The rear wall of a machine cabinet has an opening through which a fitter reaches a fan and an earth stud. This part shuts it and carries the supply fittings. Positions are from the opening's centre, across and up, in mm.
- Opening: 250 x 140, corners R10.
- M6 weld nuts sit behind the wall at (±135, ±78).
- The wall is flat for 150 to either side, and from 108 below to 100 above the centre.
- Isolator, M22 thread, at (-80, 10); its body behind is 50 square.
- Mains gland M20 at (60, -30), and air inlet M16 at (100, -30).
- Earth stud M6 at (10, 40).
- The fittings must come out together with the part.
- Loads are a hand on the isolator and a tug on the cable. The outside is wiped daily.
- 25 a year.

A flat plate is enough here, laser cut from 2 mm stainless 304, with no bends. It bears daily wiping without paint. It measures 290 x 176 mm, which overlaps the opening by 20 mm at the sides and 18 mm above and below. Its half width of 145 mm stays on the flat of the wall, short of the rounded corners.

Four 6.6 mm holes meet the weld nuts, with 10 mm from hole centre to edge. The fittings get plain round holes with half a millimetre of play: 22.5, 20.5 and 16.5 mm. They are clamped by their own nuts and the isolator's screwed bezel, so the sheet needs no threads.

Every fitting lies inside the outline of the opening. The isolator's body reaches 105 mm from the centre, against 125 mm of opening, so the panel lifts away with everything still attached. The 8 mm corner radii leave no point for a cloth or a hand to catch on. They do nothing for the cut edge, which the laser leaves sharp all round: break it by about 0.3 mm on both faces before the panel is fitted.

The part in build123d (millimetres):

```python
"""Service panel. Shuts the opening in the cabinet's rear wall. Isolator, mains gland and air inlet come out with it, and behind it a hand reaches the fan and the earth stud.
The origin is the opening's centre, on the wall's outer face. The fittings' heights below are from the floor, and HATCH_Z is the height of that centre."""

from build123d import *

SKIN = 2
ISOLATOR_AT = (-80, 330)
MAINS_AT = (60, 290)
AIR_INLET_AT = (100, 290)
HATCH_EARTH_AT = (10, 360)
HATCH_Z = 320
HATCH_PANEL = (290, 176)
HATCH_HOLES = (270, 156)
CLEAR = {2.5: 2.9, 3: 3.4, 4: 4.5, 5: 5.5, 6: 6.6, 8: 9, 10: 11, 12: 13.5}
DOWN = (Align.CENTER, Align.CENTER, Align.MAX)


def grid(pitch, z=0, down=False):
    return [Pos(i * pitch[0] / 2, k * pitch[1] / 2, z) * Rot(180 * down, 0, 0) for i in (-1, 1) for k in (-1, 1)]


def drill(places, d, depth):
    with Locations(*places):
        Cylinder(d / 2, depth, align=DOWN, mode=Mode.SUBTRACT)


with BuildPart() as panel:
    with BuildSketch():
        RectangleRounded(*HATCH_PANEL, 8)
    extrude(amount=SKIN)
    drill(grid(HATCH_HOLES, SKIN), CLEAR[6], SKIN)
    for (y, z), d in ((ISOLATOR_AT, 22.5), (MAINS_AT, 20.5), (AIR_INLET_AT, 16.5), (HATCH_EARTH_AT, CLEAR[6])):
        drill([Pos(y, z - HATCH_Z, SKIN)], d, SKIN)

result = panel.part
```
